Torque of up to 100 N m passes through this part from a robot's 25 mm f7 stainless shaft to its plastic track sprocket, in sea water, and a crew must be able to slide both off the shaft together. Measured along the shaft from a sleeve's end face, an 8 × 7 key 32 long is centred at 18 and stands 3 mm proud of the shaft, and a retaining collar waits at 38.2. The sprocket, 12 thick, lies from 10 to 22 with a 44 mm bore and six 6.6 mm holes on a circle of 78; a ring of the same bore, with M6 threads, lies behind it from 0 to 10. Make 40 a year.

The key decides whether aluminium will do. Its straight length is 24 mm and 3 mm of it stands in the hub, so 100 N m / 12.5 mm = 8 kN over 72 mm² gives 111 MPa. 6061-T6 takes that, and steel would only add weight and rust. The hub is turned, with bore and pilot in one chucking so that the sprocket runs true, then broached and hard anodised. A layer of 0.03 mm grows by half its thickness on each wall, so the bore is turned 0.03 mm over, to finish at 25 H7, and the keyway is broached to 8 D10: both then still slide. The bore is greased at every fitting, or sea water between aluminium and stainless would seize the hub on the shaft.

It is 38 mm long and so has 0.2 mm of play before the collar. A 43.8 mm pilot centres both sprocket and ring. The flange, 94 in diameter and 8 thick, bears on the sprocket's outer face from 22 to 30.

Six M6 screws clamp the plastic between flange and ring. Each carries 100 / 0.039 / 6 = 427 N. They are countersunk in the flange, so no heads stand out to catch weed.

CAD program (build123d, mm):

```python
"""Drive hub. Z runs outward along the shaft, and the sleeve's end face lies at z = 64."""

from build123d import *

LEAD_IN = 0.5
TRACK_X = 210
WHEEL_T = 12
HULL_W = 260
HULL_X = HULL_W / 2
SHAFT_D = 25
SPROCKET_Z = TRACK_X - HULL_X
DRIVE_HUB_ENDS, DRIVE_HUB_D, DRIVE_FLANGE_D, DRIVE_FLANGE_T, DRIVE_PCD = (64, 102), 44, 94, 8, 78
KEY_W = 8
METRIC = {3: (0.5, 2.5, 3.4, 6.5), 4: (0.7, 3.3, 4.5, 8), 5: (0.8, 4.2, 5.5, 9.5), 6: (1, 5, 6.6, 11),
          8: (1.25, 6.8, 9, 15), 10: (1.5, 8.5, 11, 18), 12: (1.5, 10.5, 13, 20), 16: (2, 14, 17, 26)}
COUNTERSINK = 2.24  # in diameters, ISO 10642
UP, DOWN = (Align.CENTER, Align.CENTER, Align.MIN), (Align.CENTER, Align.CENTER, Align.MAX)
CUT = Mode.SUBTRACT


def polar(diameter, count, start=0):
    return [Rot(0, 0, start + 360 * k / count) * Pos(diameter / 2, 0, 0) for k in range(count)]


def barrel(diameter, start, end, mode=Mode.ADD):
    with Locations((0, 0, start)):
        Cylinder(diameter / 2, end - start, align=UP, mode=mode)


def drilled(diameter, depth):
    Cylinder(diameter / 2, depth, align=DOWN, mode=CUT)


def countersunk(size, depth):
    drilled(METRIC[size][2], depth)
    Cone(size / 2, COUNTERSINK * size / 2, (COUNTERSINK - 1) * size / 2, align=DOWN, mode=CUT)


def rims(part, *which):
    """The round edges about Z that have the given (diameter, z)."""
    return [e for e in part.edges().filter_by(GeomType.CIRCLE)
            if any(abs(e.radius - d / 2) < 0.003 and (e.arc_center - Vector(0, 0, z)).length < 0.003 for d, z in which)]


KEY_TOP = SHAFT_D / 2 + 3.3  # DIN 6885 hub keyway

pilot, bore, back = DRIVE_HUB_D - 0.2, SHAFT_D, SPROCKET_Z + WHEEL_T / 2
with BuildPart() as hub:
    barrel(pilot, *DRIVE_HUB_ENDS)
    barrel(DRIVE_FLANGE_D, back, back + DRIVE_FLANGE_T)
    barrel(bore, *DRIVE_HUB_ENDS, CUT)
    chamfer(rims(hub, (DRIVE_FLANGE_D, back + DRIVE_FLANGE_T), *[(d, z) for d in (pilot, bore) for z in DRIVE_HUB_ENDS]), LEAD_IN)
    with Locations((KEY_TOP / 2, 0, DRIVE_HUB_ENDS[0])):
        Box(KEY_TOP, KEY_W, DRIVE_HUB_ENDS[1] - DRIVE_HUB_ENDS[0], align=UP, mode=CUT)
    with Locations((0, 0, back + DRIVE_FLANGE_T)), Locations(polar(DRIVE_PCD, 6)):
        countersunk(6, DRIVE_FLANGE_T)

result = hub.part
```
